A flat lead, three 0.9 mm cores side by side, leaves a small servo through its end wall. We need the piece that closes the hole round it and keeps a 10 N tug away from the solder joints inside.

Take the sill under the opening as height 0 and the wall's inner face as depth 0. The wall is 0.66 mm thick there. The opening is 3.94 mm wide and 2.1 mm high, closed above by the other half of the case. Inside, the free width is 6.1 mm, and two stops stand 1.12 mm behind the wall, centred 2.4 mm either side of the lead. The lead runs at mid-height.

Gear grease may reach it. Quantity: 200,000 a year.

The piece has to close the hole, spare the cores a sharp edge and carry a pull, so it is moulded in nitrile rubber, which stands grease.

A neck 3.9 mm wide fills the opening. Behind the wall it widens to wings 5.6 mm across and 1.1 mm thick, trapped between the wall and the two stops. Each wing overlaps the wall by 0.83 mm, so a 10 N tug presses on 2 x 0.83 x 2.1 = 3.5 mm², or 2.9 MPa. That is a lot for soft rubber and needs a pull test.

The passage is 2.74 x 0.94 mm, a close fit on the flat lead, which is bonded in it. About 0.58 mm of rubber is left round it in the neck. The passage is straight, so one flat pin in the mould forms it.

The model, in FreeCAD:

```python
"""Lead grommet, placed as in the case: the sill is at Z = 5.8, the end wall's inner face at X = -4.67, and +X leads into the case."""

import math
import FreeCAD as App
import Part
from FreeCAD import Vector

CASE_L = 21.8
OUT_X = -5.4  # end face beside the output
END_X = OUT_X + CASE_L  # the case's other end face
DRAFT = 0.6  # degrees; the case's walls draw in away from SEAM_Z
SEAM_Z = 13.6
STEP_Z0 = 5.0
WALL = 0.8
CORE_D = 0.9
GROMMET_W, GROMMET_H, WING_W, WING_T = 3.9, 2.1, 5.6, 1.1  # bonded on the lead; its wings take a pull to the case
SILL_Z = STEP_Z0 + WALL
EXIT_Z = SILL_Z + GROMMET_H / 2  # where the lead leaves the output end


def drawn_in(z):
    """How far the draft has taken the walls in at height z."""
    return abs(z - SEAM_Z) * math.tan(math.radians(DRAFT))


def wall_x(out, z):
    """Inner face of the case's end wall at height z: out is -1 at the output end, 1 at the other."""
    return (END_X if out > 0 else OUT_X) - out * (WALL - drawn_in(z))


def grommet_plan(play=0.0, proud=0.0):
    """The grommet's outline on the sill: its neck through the end wall, and the wings behind it."""
    outer, inner = OUT_X + drawn_in(EXIT_Z) - proud, wall_x(-1, EXIT_Z)
    neck_y = GROMMET_W / 2 + play
    wing_y = WING_W / 2 + play
    wing_x0, wing_x1 = inner - play, inner + WING_T + play
    points = [
        (outer, -neck_y),
        (wing_x0, -neck_y),
        (wing_x0, -wing_y),
        (wing_x1, -wing_y),
        (wing_x1, wing_y),
        (wing_x0, wing_y),
        (wing_x0, neck_y),
        (outer, neck_y),
        (outer, -neck_y),
    ]
    return Part.Face(Part.makePolygon([Vector(x, y, SILL_Z) for x, y in points]))


def slot_face(x, z, length, height):
    """A round-ended slot across the lead's way, centred on Y = 0."""
    r = height / 2
    y = length / 2 - r
    return Part.Face(Part.Wire([
        Part.LineSegment(Vector(x, -y, z - r), Vector(x, y, z - r)).toShape(),
        Part.Arc(Vector(x, y, z - r), Vector(x, y + r, z), Vector(x, y, z + r)).toShape(),
        Part.LineSegment(Vector(x, y, z + r), Vector(x, -y, z + r)).toShape(),
        Part.Arc(Vector(x, -y, z + r), Vector(x, -y - r, z), Vector(x, -y, z - r)).toShape(),
    ]))


grommet = grommet_plan().extrude(Vector(0, 0, GROMMET_H))
slot = slot_face(OUT_X, EXIT_Z, 3 * CORE_D + 0.04, CORE_D + 0.04)
grommet = grommet.cut(slot.extrude(Vector(WALL + WING_T, 0, 0)))

result = grommet
Part.show(result)
```
